The stator of our servo motor needs a core 129 mm long, and 3,000 such cores a year. Please design its sheet.

The rotor inside is 55.8 mm across and has eight poles; it turns at up to 2,000 rpm and wants an air gap of 0.6 mm. The winding has twelve coils of 26 turns in 1.32 mm wire, each spanning one pole, with one coil side to a slot. The wires are fed in from the bore.

The core is also the motor's outer wall and may fill a 120 mm square. From the axis, M6 tie screws pass at (±29, ±53) and 5 mm stacking pins at (53, -29) and (-53, 29). The machine's mounting bolts lie at (±46, ±46) in front of the core, and a hex key must reach them from behind.

Twelve coils with one side to a slot need 24 slots. At 2,000 rpm eight poles give 133 Hz, for which 0.5 mm M400-50A is thin enough. A core takes 258 sheets, or 774,000 a year, so a progressive die makes them.

- **Bore:** 57 mm, for the 0.6 mm gap.
- **Teeth:** 4.2 mm wide with parallel flanks, so the flux density stays even along them.
- **Slots:** the round root meets both flanks. Each slot has about 83 mm² for 26 x 1.37 = 36 mm² of copper, its enamel and insulation. The 2.2 mm mouth lets single wires in.
- **Back iron:** about 12 mm at its narrowest, beside the screw holes. Half a pole's flux comes through one and a half teeth, or 6.3 mm.
- **Corners:** recesses 22 mm deep with R12 roots leave 6.3 mm round each bolt's axis for the key.

The tie screws pass through 6.6 mm holes and the pins through 5.2 mm holes, all in the ears beside the recesses.

CAD program (build123d, mm):

```python
"""Lamination."""

import math
from build123d import *

WIDTH = 120
LEDGE = 38  # from the axis to the walls of the corner recesses
RECESS_R = 12
EDGE_R = 1.5
SHEET = 0.5
EAR_FAR, EAR_NEAR = 53, 29
TIE_HOLES = [(x, y) for y in (EAR_FAR, -EAR_FAR) for x in (EAR_NEAR, -EAR_NEAR)]
STACKING_HOLES = [(EAR_FAR, -EAR_NEAR), (-EAR_FAR, EAR_NEAR)]
CLEAR = {2.5: 2.9, 3: 3.4, 4: 4.5, 5: 5.5, 6: 6.6}
TIE_M = 6
STACKING_D = 5.2
SLOTS, BORE_D, TOOTH_W = 24, 57, 4.2
SLOT_PITCH = 360 / SLOTS
SLOT_MOUTH, SLOT_NECK, SLOT_TOP, SLOT_CENTRE = 2.2, 29.4, 30.5, 42.5
SLOT_R = SLOT_CENTRE * math.sin(math.radians(SLOT_PITCH / 2)) - TOOTH_W / 2  # the round root meets both flanks


def polar(radius, angle):
    return radius * math.cos(math.radians(angle)), radius * math.sin(math.radians(angle))


def slope(angle):
    return math.tan(math.radians(angle))


SLOT_ANGLES = [(k + 0.5) * SLOT_PITCH for k in range(SLOTS)]


def facing_up(face):
    return face if face.normal_at().Z > 0 else -face


def outline(points, plane=Plane.XY):
    """A polygon; a third number rounds that corner."""
    with BuildSketch() as flat:
        with BuildLine():
            Polyline(*[p[:2] for p in points], close=True)
        make_face()
        for x, y, radius in (p for p in points if len(p) == 3):
            fillet(flat.vertices().sort_by_distance((x, y, 0))[0], radius)
    return plane * facing_up(flat.face())


def mirrored(half):
    """Corners on one side of the x axis, and back along the other."""
    return [(x, -y, *r) for x, y, *r in half] + half[::-1]


def body_corners(shrink=0.0):
    """The square section with its four recesses."""
    far, near = WIDTH / 2 - shrink, LEDGE - shrink
    quarter = [(far, near, EDGE_R), (near, near, RECESS_R + shrink), (near, far, EDGE_R)]
    return [(c * x - s * y, s * x + c * y, r) for c, s in ((1, 0), (0, 1), (-1, 0), (0, -1)) for x, y, r in quarter]


def slot_half_width(radius, inset=0.0):
    """Between teeth with parallel flanks."""
    return radius * slope(SLOT_PITCH / 2) - (TOOTH_W / 2 + inset) / math.cos(math.radians(SLOT_PITCH / 2))


SLOT_OPENING = [(BORE_D / 2 - 1, SLOT_MOUTH / 2), (SLOT_NECK, SLOT_MOUTH / 2), (SLOT_TOP, slot_half_width(SLOT_TOP))]


def slot_shape(opening, inset=0.0):
    """From the corners at one side of its opening, round the root."""
    x, y = polar(SLOT_R - inset, 90 + SLOT_PITCH / 2)
    with BuildSketch() as flat:
        with BuildLine():
            sides = Polyline(*mirrored([(SLOT_CENTRE + x, y), *opening[::-1]]))
            ThreePointArc(sides @ 1, (SLOT_CENTRE + SLOT_R - inset, 0), sides @ 0)
        make_face()
    return facing_up(flat.face())


with BuildPart() as lamination:
    with BuildSketch():
        add(outline(body_corners()))
        Circle(BORE_D / 2, mode=Mode.SUBTRACT)
        with PolarLocations(0, SLOTS, SLOT_ANGLES[0]):
            add(slot_shape(SLOT_OPENING), mode=Mode.SUBTRACT)
        with Locations(*TIE_HOLES):
            Circle(CLEAR[TIE_M] / 2, mode=Mode.SUBTRACT)
        with Locations(*STACKING_HOLES):
            Circle(STACKING_D / 2, mode=Mode.SUBTRACT)
    extrude(amount=SHEET)

result = lamination.part
```
